A toy's gear-motor shaft ends inside its body wall, and this piece carries the wheel outside. Distances are from the toy's centre plane. The shaft is 5.4 mm across with two flats 3.6 mm apart, and its tip is at 18.4 mm. The wall lies from 17.5 to 20 mm and has a 9 mm hole; a plate round the shaft ends at 11.9 mm. The wheel is 2.5 mm thick with its inner face at 25.5 mm, a bore of 6 ±0.12 mm and two 1.8 mm holes 5.5 mm off axis. Loads reach 19 N on the wheel and 39 N mm of torque. A child pushes both joints together, and they must come apart by hand. The yearly need is 40,000.

Both fits must grip by hand pressure despite scatter in bore and moulding. HDPE is ductile enough for small ribs to crush, and 40,000 a year pays for a two-plate mould that parts at the flange's back.

The socket is 6 mm deep with 0.1 mm of play; four ribs, 0.2 mm tight, start 1.5 mm inside so the shaft enters freely. Its floor stops on the shaft's tip, which sets the wheel's place. The nose is 5.8 mm with a 6.08 mm seat and three ribs over 6.3 mm, tight even in the largest bore.

The 8.2 mm sleeve, with half a degree of draft, clears the wall's hole by 0.4 mm a side. At the shaft's tip it carries 19 N x 8.35 mm, or about 4 MPa round the socket. A 3.2 mm core keeps its walls from getting thick.

A 15 mm flange backs the wheel, and two 1.6 mm pegs turn it. Only friction retains the hub, and polyethylene relaxes, so long-term grip needs a test.

The part in build123d (millimetres):

```python
"""Wheel hub. It is pushed on the motor's shaft. The wheel lies on the face at z = 0, is gripped by the nose's ribs and is turned by the two pegs."""

from build123d import *

PLY = 2.5  # the wheel's thickness
LEAD_IN = 0.3
WHEEL_Y = 25.5  # inner face
PEG_R, PEG_HOLE = 5.5, 1.8
OUTPUT_D, OUTPUT_FLATS, OUTPUT_LENGTH = 5.4, 3.6, 36.8  # the TT gear motor's double-flat output shaft
SOCKET_PLAY, NOSE_PLAY = 0.1, 0.2  # between their ribs, socket and nose stand clear of shaft and wheel
SOCKET_GRIP, NOSE_GRIP = 0.2, 0.3  # their crush ribs are this much tight on the diameter, and yield to the size that they meet
SEAT_GRIP, NOSE_BAND = 0.08, 0.5  # the wheel's round seat at the nose's root
CRUSH_R, CRUSH_RAMP = 0.4, 0.6  # a crush rib's radius and lead-in
SOCKET_DEPTH, SOCKET_RIB_LENGTH = 6, 4.5
HUB_D, HUB_FLANGE, HUB_SLEEVE_D, HUB_CORE_D = 15, 2, 8.2, 3.2
HUB_LENGTH = WHEEL_Y - OUTPUT_LENGTH / 2 + SOCKET_DEPTH  # the socket's floor stops on the shaft's tip
PEG_D, PEG_LENGTH = PEG_HOLE - 0.2, 1.6
WHEEL_BORE, CAP_HEAD, CAP_EYE = 6, 1.2, 1.2  # the hub's nose stands out of the wheel as a cap
DRAFT = 0.5


def crush_rib(length):
    """A round rib along Z that runs out in a ramp."""
    with BuildPart(mode=Mode.PRIVATE) as rib:
        with BuildSketch(Plane.XZ):
            Polygon((0, 0), (CRUSH_R, 0), (CRUSH_R, length - CRUSH_RAMP), (CRUSH_R - LEAD_IN, length), (0, length), align=None)
        revolve()
    return rib.part


def motor_section(d, flats):
    with BuildSketch(mode=Mode.PRIVATE) as sketch:
        Circle(d / 2)
        Rectangle(flats, d + 1, mode=Mode.INTERSECT)
    return sketch.sketch


# The socket has the sizes of the TT gear motor's shaft, 5.4 with flats of 3.6
tight, free = (WHEEL_BORE + SEAT_GRIP) / 2, (WHEEL_BORE - NOSE_PLAY) / 2
nose_rib, socket_rib = crush_rib(PLY), crush_rib(SOCKET_RIB_LENGTH)
with BuildPart() as hub:
    with BuildSketch():
        Circle(HUB_D / 2)
    extrude(amount=-HUB_FLANGE)
    with BuildSketch(Plane.XY.offset(-HUB_FLANGE)):
        Circle(HUB_SLEEVE_D / 2)
    extrude(amount=HUB_FLANGE - HUB_LENGTH, taper=DRAFT)
    fillet(hub.edges().filter_by(GeomType.CIRCLE).group_by(Axis.Z)[1].sort_by(SortBy.RADIUS)[0], 0.6)
    with BuildSketch():
        with PolarLocations(PEG_R, 2):
            Circle(PEG_D / 2)
    extrude(amount=PEG_LENGTH)
    chamfer(hub.edges().group_by(Axis.Z)[-1], LEAD_IN)
    with BuildSketch(Plane.XZ):
        Polygon((0, 0), (tight, 0), (tight, NOSE_BAND), (free, NOSE_BAND + LEAD_IN), (free, PLY + CAP_HEAD), (0, PLY + CAP_HEAD), align=None)
    revolve()
    fillet(hub.edges().sort_by(Axis.Z)[-1], 0.6)
    with PolarLocations((WHEEL_BORE + NOSE_GRIP) / 2 - CRUSH_R, 3, start_angle=90):
        add(nose_rib)
    with BuildSketch(Plane.XY.offset(-HUB_LENGTH)):
        add(motor_section(OUTPUT_D + SOCKET_PLAY, OUTPUT_FLATS + SOCKET_PLAY))
    extrude(amount=SOCKET_DEPTH, mode=Mode.SUBTRACT)
    chamfer(hub.faces().sort_by(Axis.Z)[0].edges(), LEAD_IN)
    for across, angle in ((OUTPUT_FLATS, 0), (OUTPUT_D, 90)):
        with Locations(Location((0, 0, SOCKET_DEPTH - HUB_LENGTH), (180, 0, 0))):
            with PolarLocations((across - SOCKET_GRIP) / 2 + CRUSH_R, 2, start_angle=angle):
                add(socket_rib)
    with BuildSketch(Plane.XY.offset(SOCKET_DEPTH - HUB_LENGTH)):
        Circle(HUB_CORE_D / 2)
    extrude(amount=HUB_LENGTH - SOCKET_DEPTH + PLY, taper=DRAFT, mode=Mode.SUBTRACT)
    Hole(CAP_EYE / 2)

result = hub.part
```
